Fifteen joints of a data glove are read by a magnet that turns in front of a chip, and this shaft carries the magnet and is turned by a small crank, by up to 186° and against no more than light friction. Along its axis, from the crank's inner face, a nylon boss with a 4.00 mm bore runs from 0.10 to 4.05 mm and the chip's face is at 5.05 mm, while the crank itself is 1.2 mm thick with a 3.00 mm hole; the magnet, 3 mm across, 0.5 mm thick and magnetised across its diameter, must lie 1 mm from the chip, and the shaft goes in from the chip's side. Sweat can reach it, and 4,500 are needed a year.

The shaft must not disturb the field, so it is aluminium, turned from 6061-T6 bar and anodised to run in the nylon.

The seat is 3.04 mm thick and 1.2 mm long, 0.04 mm tight in the crank, with a small lead-in. A shoulder stops the crank at its face. The journal is 3.97 mm thick, for 0.03 mm of play, and 4.15 mm long in a 3.95 mm boss, so the shaft turns freely with 0.2 mm of end play. A collar 4.8 mm wide and 0.4 mm thick keeps it from passing through.

The collar's end is 0.5 mm from the chip. A cup 3.1 mm wide and 1 mm deep is bored into it, with the magnet glued on its floor. The magnet's face is then 0.5 mm below the rim and 1 mm from the chip, and the rim centres and guards it.

The part in CadQuery (millimetres):

```python
"""Crank shaft."""

import cadquery as cq

BAR_T = 1.2
BOSS_L = 3.95
END_PLAY = 0.1
JOURNAL, SHAFT_SEAT, COLLAR_D, COLLAR_T = 4, 3, 4.8, 0.4  # the crank's shaft
RUN = 0.03
PRESS = 0.04
LEAD_IN = 0.2
MAGNET_D = 3
CUP_DEEP = 1
CUP_PLAY = 0.1


def turned(*profile):
    """A round piece about Z from corners (radius, z)."""
    return cq.Workplane("XZ").polyline(profile).close().revolve(360, (0, 0), (0, 1))


JOURNAL_R = (JOURNAL - RUN) / 2
SEAT_R = (SHAFT_SEAT + PRESS) / 2
JOURNAL_L = BOSS_L + 2 * END_PLAY
SHAFT_PROFILE = (
    (SEAT_R - LEAD_IN / 2, -BAR_T),
    (SEAT_R, LEAD_IN - BAR_T),
    (SEAT_R, 0),
    (JOURNAL_R, 0),
    (JOURNAL_R, JOURNAL_L),
    (COLLAR_D / 2, JOURNAL_L),
    (COLLAR_D / 2, JOURNAL_L + COLLAR_T),
)
profile = SHAFT_PROFILE

top, radius = profile[-1][1], (MAGNET_D + CUP_PLAY) / 2

result = turned(
    (0, profile[0][1]),
    *profile,
    (radius, top),
    (radius, top - CUP_DEEP),
    (0, top - CUP_DEEP),
)
```
